This part is the foundation of a benchtop three-axis stage. It carries two parallel linear modules and is bolted to a bench. Datum: midway between the modules, with x along them towards the motor.

- Modules: 85 mm wide, centred at y = ±200.
- Each is held by eight M6 screws from above, at x = ±50 and ±150, 28.5 mm either side of its centreline. They enter 10.5 mm.
- Each is located by 5 mm pins on its centreline at x = ±180, standing 5.5 mm up. The modules must be parallel without adjustment.
- A motor plate reaches x = 200; screw heads at the other end reach x = -196.
- Bench: M8 cap screws from above, with heads below the surface.
- Bench space: 500 x 600 mm. Mass: at most 12 kg.
- Load on one module: 1,040 N upwards with 165 N m of tipping, both at the middle of its carriage, which travels from x = -109 to x = 56.
- Dry indoor use; 200 a year.

The plate must keep two modules parallel and stay under 12 kg. Milled 6061-T6, 445 x 540 x 15 mm, weighs 9.6 kg; the same plate in steel would weigh 28 kg.

Both faces are milled flat. All four pin holes are reamed in one set-up, so the modules' parallelism in plan comes from the machine and not from the fitter. In height they follow the bench, for the M8 screws pull the plate down to it: any gap under the plate must be shimmed before they are tightened. Shimming is an adjustment, so on an uneven bench the plate misses that need in height; to meet it, the bench must be flat.

The 15 mm thickness gives the M6 screws their full 10.5 mm of thread. It also lets the M8 heads sink into 10 mm deep counterbores, with 5 mm of metal left under them.

Sixteen bench holes run round the rim, 15 mm from the edges. Along the sides their counterbores clear the modules by 5.5 mm. The plate's middle is 2.5 mm towards the motor end. This leaves 3 mm between the rear counterbores and the motor plate; a centred plate would leave 0.5 mm.

The part in build123d (millimetres):

```python
"""Base plate. The origin is the middle of its underside, 2.5 mm nearer the motor than the brief's datum."""

from typing import NamedTuple
from build123d import *

PZ = (0, 0, 1)
SIDES = (-1, 1)
ON_FLOOR = (Align.CENTER, Align.CENTER, Align.MIN)
PITCH = {2: 0.4, 3: 0.5, 4: 0.7, 5: 0.8, 6: 1.0}
CLEARANCE = {2: 2.4, 4: 4.5, 5: 5.5, 6: 6.6, 8: 9}
HEAD_BORE = {2: 4.4, 4: 8, 5: 10, 6: 11, 8: 14}
DOWEL_D = 5
DOWEL_DEPTH = 6.5
DOWEL_PRESS = DOWEL_D - 0.02
LEAD_IN = 0.5
BASE_X, BASE_Y, BASE_T, BASE_CORNER = 445, 540, 15, 1
BASE_SHIFT = 2.5  # its middle lies behind the modules', which leaves the rear bench holes clear of the motor plate
BENCH_EDGE, BENCH_SUNK, BENCH_ALONG_X, BENCH_ALONG_Y = 15, 10, (-172, -55, 55, 172), (-170, -50, 50, 170)
MODULE_SPACING = 400
X_BOLT_X = 28.5
X_MOUNTS = (-150, -50, 50, 150)
X_BASE_DOWELS = (-180, 180)


def rectangle(x0, x1, y0, y1, radius=0):
    return [(x0, y0, radius), (x1, y0, radius), (x1, y1, radius), (x0, y1, radius)]


BASE = rectangle(-BASE_X / 2, BASE_X / 2, -BASE_Y / 2, BASE_Y / 2, BASE_CORNER)


class Holes(NamedTuple):
    """Like holes in one face: points are their mouths, out is the way that face looks."""
    kind: str  # drilled, tapped, reamed, jig reamed (to its floor), bored, milled, or chamfered: the far mouth of a reamed or bored hole
    points: list
    out: tuple
    d: float
    depth: float
    through: bool = False
    head_d: float = 0  # counterbore or, without a depth, countersink
    head_depth: float = 0

    @property
    def drill_depth(self):
        """A tap or reamer needs drilled room below it."""
        return self.depth + (0 if self.through else 2 * PITCH[self.d] if self.kind == "tapped" else 1 if self.kind == "reamed" else 0)

    @property
    def drill_d(self):
        return self.d - PITCH[self.d] if self.kind == "tapped" else round(self.d) - 0.2 if self.kind in ("reamed", "jig reamed", "chamfered") else self.d


def counterbored(points, out, size, depth, head_d=0, head_depth=0):
    """Through holes that sink a cap screw's head."""
    return Holes("drilled", points, out, CLEARANCE[size], depth, True, head_d or HEAD_BORE[size], head_depth or size + 0.5)


def pressed_dowels(points, out):
    return Holes("reamed", points, out, DOWEL_PRESS, DOWEL_DEPTH)


BASE_HOLES = {
    "bench holes": counterbored([(side * (BASE_X / 2 - BENCH_EDGE), y, BASE_T) for side in SIDES for y in BENCH_ALONG_Y]
                                + [(x, side * (BASE_Y / 2 - BENCH_EDGE), BASE_T) for side in SIDES for x in BENCH_ALONG_X], PZ, 8, BASE_T, head_depth=BENCH_SUNK),
    "dowel holes": pressed_dowels([(x - BASE_SHIFT, side * MODULE_SPACING / 2, BASE_T) for side in SIDES for x in X_BASE_DOWELS], PZ),
    "module threads": Holes("tapped", [(x - BASE_SHIFT, a * MODULE_SPACING / 2 + b * X_BOLT_X, BASE_T) for a in SIDES for b in SIDES for x in X_MOUNTS], PZ, 6, BASE_T, True)}


def facing(out, point):
    """A place whose Z axis looks out of the face."""
    return Plane(origin=point, z_dir=out).location


def cut_holes(*groups):
    """Cuts the holes into the part that is being built."""
    for h in groups:
        with Locations(*[facing(h.out, p) * Pos(0, 0, -h.drill_depth) for p in h.points]):
            Cylinder(h.drill_d / 2, h.drill_depth, align=ON_FLOOR, mode=Mode.SUBTRACT)
        if h.drill_d < h.d or h.head_depth:
            d, depth = (h.head_d, h.head_depth) if h.head_depth else (h.d, h.depth)
            with Locations(*[facing(h.out, p) * Pos(0, 0, -depth) for p in h.points]):
                Cylinder(d / 2, depth, align=ON_FLOOR, mode=Mode.SUBTRACT)
        sink = LEAD_IN if h.kind in ("reamed", "jig reamed", "bored") else (h.head_d - h.d) / 2 if h.head_d and not h.head_depth else 0
        if sink:
            with Locations(*[facing(h.out, p) * Pos(0, 0, -sink) for p in h.points]):
                Cone(h.d / 2, h.d / 2 + sink, sink, align=ON_FLOOR, mode=Mode.SUBTRACT)


def section(outline, voids=(), z=0):
    """The sketch of an outline, with its corners rounded and its voids taken out."""
    with BuildSketch(Plane.XY.offset(z)) as sketch:
        Polygon(*[p[:2] for p in outline], align=None)
        for x, y, *radius in outline:
            if any(radius):
                fillet(sketch.vertices().sort_by_distance((x, y, 0))[0], *radius)
        for void in voids:
            Polygon(*void, align=None, mode=Mode.SUBTRACT)
    return sketch.sketch


with BuildPart() as part:
    extrude(section(BASE), BASE_T)
    cut_holes(BASE_HOLES["bench holes"])
    chamfer(part.faces().sort_by(Axis.Z)[-1].edges(), LEAD_IN)
    cut_holes(BASE_HOLES["module threads"], BASE_HOLES["dowel holes"])

result = part.part
```
